Turning this shaft by 21° opens a circuit breaker. Until then it blocks the tail of a pawl. Stations are in mm from the mechanism's middle plane, right positive.

- Bearings: 10.1 mm holes in 4 mm plates, inner faces at ±36.
- Pawl: its 10 mm wide tail, centred at 0, presses up from below with 130 N and ends 0.5 mm short of the shaft's axis. Its pivot lies 45 mm behind, 6° above level. After the 21° the tail must pass upward.
- Trip bar: its underside lies level, 3 mm above the axis, on 8 mm wide places at −44.3, −12.5 and 12.5. Releases push it down 18 mm behind the axis, against a return spring that takes about 2 N there at first and 6 N after the 21°. Its left end runs 0.3 mm outside the left plate.
- Two sprung levers rest on the shaft between 25.8 and 34, and mustn't move as it turns.

A finger or a small coil must be able to turn it. Required: 1,500 a year, 10,000 operations, −20 to 60 °C.

A half-moon shaft needs little force to release, because the pawl presses towards its axis and resists only by friction. The shaft's bearings carry the same 130 N at the same radius, and rub as much as the tail does. With a friction coefficient of 0.15, that takes about 2 × 0.15 × 130 × 5 / 18 = 11 N at the trip bar. With the return spring's 6 N it is 17 N at most: a finger gives that easily, and the coil must be sized for it.

The shaft is 10 mm 42CrMo4, turned and blackened. Over the middle 12 mm it is cut to half its section, which leaves 1 mm beside each flank of the tail. The cut face looks 21° above the line to the pawl's pivot, so the tail comes free after that turn.

This half-round is the weakest section: even bent its weaker way, 130 × 76 / 4 = 2,470 N mm on about 24 mm³ gives 103 MPa.

Three flats with M3 threads seat the trip bar. They stand 63° from the half-moon's face, so that the bar lies level when latched.

A clip groove inside the left plate holds the shaft one way, and the trip bar outside holds it the other. The right part stays round for the resting levers.

CAD program (OpenSCAD, mm):

```openscad
// Opening latch.

$fn = 96;

function heading(a, b) = atan2(b[1] - a[1], b[0] - a[0]);

PLAY = 0.1;
END_PLAY = 0.3;
PLATE_T = 4;
FRAME_HALF = 36;
FRAME_OUT = FRAME_HALF + PLATE_T;
NEEDLE_BEARING = [12, 10];
OPEN_PAWL = [70, 252];
OPEN_LATCH = [25, 247];
LATCH_D = 10;
OUTER_X = FRAME_OUT + END_PLAY;  // where the trip bar's left end begins, just outside the left plate
RELEASES_X = 14.5;
TRIP_BAR_SEAT = 3;
TONGUE_W = 8;
TONGUES_X = [-OUTER_X - TONGUE_W / 2, 2 - RELEASES_X, RELEASES_X - 2];

LATCH_CLIP_X = FRAME_HALF - 1.2;
LATCH_GROOVE = [8, 1.05];  // diameter, width
LATCH_SWING = 21;

ends = [-OUTER_X - TONGUE_W - PLAY, FRAME_OUT];
notch = NEEDLE_BEARING[1] / 2 + 1;
groove = -LATCH_CLIP_X - LATCH_GROOVE[1];
turn = heading(OPEN_LATCH, OPEN_PAWL) + LATCH_SWING;
looks = 90 - turn;
eps = 0.01;

module turned_shaft() {
    r = LATCH_D / 2;
    groove_r = LATCH_GROOVE[0] / 2;
    groove_end = groove + LATCH_GROOVE[1];
    rotate_extrude()
        polygon([
            [0, ends[0]], [r, ends[0]],
            [r, groove], [groove_r, groove],
            [groove_r, groove_end], [r, groove_end],
            [r, ends[1]], [0, ends[1]]
        ]);
}

// Removes everything beyond floor, between two heights.
module flat_cut(start, end, floor, angle) {
    rotate([0, 0, angle])
        translate([floor, -LATCH_D, start])
            cube([LATCH_D - floor, 2 * LATCH_D, end - start]);
}

// Stands on end: z is the station, and +x points to the rear, 27 degrees above level, when latched.
// Cut to a half-moon where the pawl's tail passes, whose face looks along +x.
// The flats carry the trip bar.
module latch_shaft() {
    difference() {
        turned_shaft();

        flat_cut(-notch, notch, 0, 0);

        for (x = TONGUES_X) {
            start = x - TONGUE_W / 2 - PLAY;
            // the outermost flat runs out through the end of the shaft
            flat_cut(start <= ends[0] + eps ? ends[0] - 1 : start,
                     x + TONGUE_W / 2 + PLAY, TRIP_BAR_SEAT, looks);

            translate([0, 0, x])
                rotate([0, 90, looks])
                    cylinder(h = 2 * LATCH_D, d = 3, center = true);
        }
    }
}

latch_shaft();
```
